- **Job:** the base plate of a driverless carrier is cut open at each side for a drive wheel. A member above the wheel restores the frame's edge and carries sheet covers. Datum: floor, vehicle midline (x), wheel axle (y).
- **Ends:** two 30 mm square posts centred at x 241.2, facing sides at y ±212.3.
- **Below:** two 30 mm square struts at y ±105. Between them the tyre, out to x 230, can rise to z 161.
- **Above:** a cover with its underside at z 198.5, held by M4 screws at x 241.2, y ±140.
- **Outside:** a skirt with its inner face at x 258.5 over a 1.5 mm shim, held by M4 screws at y 0 and ±170, z 182.7.
- **Load:** up to 2.8 kN of compression when the laden frame sags.
- **Access:** covers are removed from outside only.
- **Quantity:** 120 a year.

The gap between tyre and cover sets the height. A 30 × 30 × 2 mm tube in S235 runs from z 167.7 to 197.7. That leaves 6.7 mm over the tyre at full bump and 0.8 mm under the cover for the heads of rivet nuts. The same 0.8 mm remains between tube and skirt shim.

Sawn to 424.6 mm, it fits between the posts and is welded to them and to both struts.

The section has about 200 mm² left beside a screw hole, so 2.8 kN makes 14 MPa. Over this length, with two struts below, buckling is no concern.

The M4 screws need threads that can be set from outside, as the tube is closed. Three 6.1 mm holes in the side and two in the top take rivet nuts. They are drilled after the frame is welded, so that welding distortion doesn't shift the covers' screws.

The model, in FreeCAD:

```python
"""Bay chord. The origin is in the middle of the tube, at x 241.2, y 0, z 182.7 in the vehicle; x points outward and z up."""

import FreeCAD as App
import Part
from FreeCAD import Vector

RIVET_HOLE, RIVET_HEAD = {4: 6.1, 5: 7.1, 6: 9.1}, {4: 0.8, 5: 1, 6: 1.5}
BAY = 420
SKIN = 1.5
WALL = BAY / 2
POST = (30, 30, 2)
POST_Y = WALL + SKIN + RIVET_HEAD[4] + POST[1] / 2
SKIRT_SCREWS, COVER_SCREWS = (-170, 0, 170), (-140, 140)
X, Z = Vector(1, 0, 0), Vector(0, 0, 1)


def holes(points, normal, d, depth):
    """Holes that enter at points, in a face with that outward normal."""
    return [Part.makeCylinder(d / 2, depth, Vector(*p), normal * -1) for p in points]


def rounded_bar(w, h, r, length):
    """A bar along y, centred on the origin, with its long edges rounded."""
    bar = Part.makeBox(w, length, h, Vector(-w / 2, -length / 2, -h / 2))
    return bar.makeFillet(r, [e for e in bar.Edges if e.BoundBox.YLength > length / 2])


def box_section(size, length):
    w, h, wall = size
    outer = rounded_bar(w, h, 2 * wall, length)
    inner = rounded_bar(w - 2 * wall, h - 2 * wall, wall, length)
    return outer.cut(inner)


tube = box_section(POST, 2 * (POST_Y - POST[1] / 2))
tube = tube.cut(
    holes([(POST[0] / 2, y, 0) for y in SKIRT_SCREWS], X, RIVET_HOLE[4], POST[2])
    + holes([(0, y, POST[1] / 2) for y in COVER_SCREWS], Z, RIVET_HOLE[4], POST[2])
)

result = tube
Part.show(result)
```
